Design the guard for the front cooling fan of a laboratory pump, made 1,500 times a year: it must keep a 12 mm test finger off the fan, let out the air that the fan draws through an opening of about 100 cm² and throws outward, and carry a label on its front. It sits on a flat steel ring of 121 mm outside radius, the datum, over four M5 threads at 115.5 mm radius, every 90°, with the screws driven from the front. The fan turns at 1,425 rpm within 85 mm radius and reaches 28 mm from the datum, its central washer 29 mm; there is room out to 144 mm radius and 70 mm forward, in indoor air of 5 to 40 °C warmed by the pump.

Air has to leave freely through openings too narrow for a finger, which calls for many slots. Cutting 48 of them in 1,500 covers a year would be slow, so the cover is moulded in PC-ABS with an even 3 mm wall.

- **Slots:** they are in the front face, so a two-part mould forms them with a straight pull and no slides. They run from 87 to 112 mm radius, just outside the fan, and widen to about 11 mm, less than the test finger. Together they open about 100 cm², as much as the fan's inlet.
- **Height:** at 38 mm the inside clears the fan by 5 mm.
- **Screw notches:** four recesses of at least 6 mm radius let the screw heads bear on the 3 mm flange. The eight slots beside them are shortened to leave a wall.
- **Draft:** the side wall leans 1 mm in 35, the notches 1.5° and the slots 3°.
- **Label seat:** a raised disc of 60 mm radius takes the label, which hides the gate.

The part in build123d (millimetres):

```python
"""Fan cover."""

import math
from build123d import *

DRAFT = 2
COVER_R, COVER_H, COVER_WALL, COVER_DOME, COVER_FLANGE_R, LABEL_R = 115.5, 38, 3, 3, 121, 60
SLOTS, SLOT_FROM, BAR_W, NOTCH_R = 48, 87, 4, 6
Z = Vector(0, 0, 1)
CUT = Mode.SUBTRACT
COVER_ANGLES = range(0, 360, 90)


def turned(*profile, arc=360, mode=Mode.ADD):
    with BuildSketch(Plane.XZ) as section:
        Polygon(*profile)
    return revolve(section.sketch, Axis.Z, arc, mode=mode)


def raised(outline, z0, z1, draft=0, mode=Mode.ADD, at=(Location(),)):
    """An outline drawn out from z0 to z1, narrowing by its draft, at one place or several."""
    solid = extrude(outline, abs(z1 - z0), dir=Z, taper=draft, mode=Mode.PRIVATE)
    solid = Pos(0, 0, z0) * (solid if z1 > z0 else solid.mirror(Plane.XY))
    return add([place * solid for place in at], mode=mode)


def around(angles, r=0):
    return [Rot(0, 0, a) * Pos(r, 0) for a in angles]


def disc(r, bore_r=0):
    with BuildSketch() as s:
        Circle(r)
        if bore_r:
            Circle(bore_r, mode=CUT)
    return s.sketch


def rounded(points, r=0):
    with BuildSketch() as s:
        Polygon(*points)
        if r:
            fillet(s.vertices(), r)
    return s.sketch


def cover_form(inset):
    """The fan cover's outside, or with an inset its inside."""
    r, top = COVER_R - inset, COVER_H - inset
    with BuildPart() as p:
        turned((0, 0), (r + 1, 0), (r, top - COVER_DOME), (LABEL_R + 1, top - 1), (LABEL_R, top), (0, top))
        raised(disc(NOTCH_R + 1 + inset), COVER_H, 0, 1.5, CUT, around(COVER_ANGLES, COVER_R))
    return p.part


def cover_slots():
    """The mould's steel that stands in the slots."""
    half = math.radians(180 / SLOTS)
    edge = [(r, r * math.tan(half) - BAR_W / 2 + 0.3) for r in (SLOT_FROM, COVER_R - COVER_WALL)]
    low = COVER_H - COVER_DOME - COVER_WALL - 1
    with BuildPart() as p:
        raised(rounded([(r, -w) for r, w in edge] + edge[::-1], 1), COVER_H, low, 3, at=around([(k + 0.5) * 360 / SLOTS for k in range(SLOTS)]))
        raised(disc(NOTCH_R + COVER_WALL + 1.5), low, COVER_H, 3, CUT, around(COVER_ANGLES, COVER_R))
    return p.part


def cover_outside():
    with BuildPart() as p:
        add(cover_form(0))
        raised(disc(COVER_FLANGE_R), 0, COVER_WALL, DRAFT)
        raised(disc(2.8), COVER_WALL, 0, 1, CUT, around(COVER_ANGLES, COVER_R))
        add(cover_slots(), mode=CUT)
    return p.part


with BuildPart() as p:
    add(cover_outside())
    add(cover_form(COVER_WALL), mode=CUT)

result = p.part
```
